One plate ties together the motor, the toothed-belt reduction and the pulley shaft of a measuring machine's axis drive, and 180 are needed a year. From the shaft's axis, with x toward the motor (mm), a bearing housing of 58 mm flange diameter sits on one face with four M4 screws on a 48 mm circle, and the plate must hold in its 28 mm bearing, flush with that flange, while clearing the inner ring of 17 mm; the motor, on the same face at x = 103.5, has a 25 mm pilot and four M4 threads on a 50 mm circle, and must shift by 2 mm either way to tension its belt. The unit hangs by one edge, at y = 55, from a wall with M6 screws at x = 0 and 90, the motor's belt pulls with up to 300 N, and the housing pushes the plate toward that wall or pulls it away, depending on the axis, with another 300 N.

Everything mounts on one flat face, so a single milled 6061 plate keeps shaft and motor parallel, which a toothed belt needs to run true.

The motor's pilot and its four screws sit in slots with 4 mm between end centres. The motor slides in to fit the belt and out to tension it, and the pilot slot keeps it in line. The hole at the shaft is 23 mm: smaller than the bearing's 28 mm outer ring, which it therefore retains, and larger than the inner ring, which turns.

The mounting edge has two M6 threads, 16 mm deep. The plate is 10 mm thick, which leaves 2 mm of metal on each side of them. They are tapped in a jig. The corners beside the edge are cut off at a slant.

The part in build123d (millimetres):

```python
"""Drive plate."""

from functools import cache
from build123d import *

MOTOR_X = 103.5
MOTOR_PCD = 50
DRIVE_T = 10
DRIVE_EDGE = 55
DRIVE_SCREWS_X = (0, 90)
HOUSING_PCD = 48
PITCH = {2: 0.4, 3: 0.5, 4: 0.7, 5: 0.8, 6: 1, 8: 1.25, 10: 1.5}
CLEAR = {3: 3.4, 4: 4.5, 5: 5.5, 6: 6.6, 8: 9, 10: 11}
Y = Vector(0, 1, 0)
UP = (Align.CENTER, Align.CENTER, Align.MIN)
CUT = Mode.SUBTRACT


def frame(origin, z, x=None):
    """A place whose z points out of a face."""
    return Plane(origin, x_dir=x, z_dir=z).location


def ring(pcd, count, z=0, start=45):
    return [Rot(0, 0, start + k * 360 / count) * Pos(pcd / 2, 0, z) for k in range(count)]


def each(places, pattern):
    return [a * b for a in places for b in pattern]


DRIVE_HOLES = [frame((x, DRIVE_EDGE, -DRIVE_T / 2), Y) for x in DRIVE_SCREWS_X]


def disc(d, z0, z1, mode=Mode.ADD, at=Pos()):
    with Locations(at * Pos(0, 0, z0)):
        Cylinder(d / 2, z1 - z0, align=UP, mode=mode)


def holes(places, d, z0, z1):
    with Locations(*each(places, [Pos(0, 0, z0)])):
        Cylinder(d / 2, z1 - z0, align=UP, mode=CUT)


def tapped(places, d, depth):
    """Blind threads into a face, with the tap drill two pitches deeper."""
    holes(places, d, -depth, 0)
    holes(places, round(d - PITCH[d] + 0.01, 1), -depth - 2 * PITCH[d], 0)


def outline(points, radii=0):
    """A polygon with a radius at each corner."""
    radii = radii if isinstance(radii, list) else [radii] * len(points)
    if sum(a[0] * b[1] - a[1] * b[0] for a, b in zip(points, points[1:] + points[:1])) < 0:
        points, radii = points[::-1], radii[::-1]
    with BuildSketch() as shape:
        Polygon(*points, align=None)
        for point, radius in zip(points, radii):
            if radius:
                fillet(shape.vertices().sort_by_distance((*point, 0))[0], radius)
    return shape.sketch


MOTOR = Pos(MOTOR_X, 0)


@cache
def make_drive_plate():
    with BuildPart() as plate:
        extrude(outline([(-34, -34), (MOTOR_X + 32, -34), (MOTOR_X + 32, 25), (MOTOR_X + 2, DRIVE_EDGE), (-15, DRIVE_EDGE), (-34, 25)], 6), -DRIVE_T)
        with BuildSketch():  # the motor slides to tighten the short belt
            with Locations(MOTOR):
                SlotCenterToCenter(4, 25.2)
            with Locations(*[hole.position for hole in each([MOTOR], ring(MOTOR_PCD, 4))]):
                SlotCenterToCenter(4, CLEAR[4])
        extrude(amount=-DRIVE_T, mode=CUT)
        disc(23, -DRIVE_T, 0, CUT)
        holes(ring(HOUSING_PCD, 4), 4, -DRIVE_T, 0)
        tapped(DRIVE_HOLES, 6, 16)
    return plate.part


result = make_drive_plate()
```
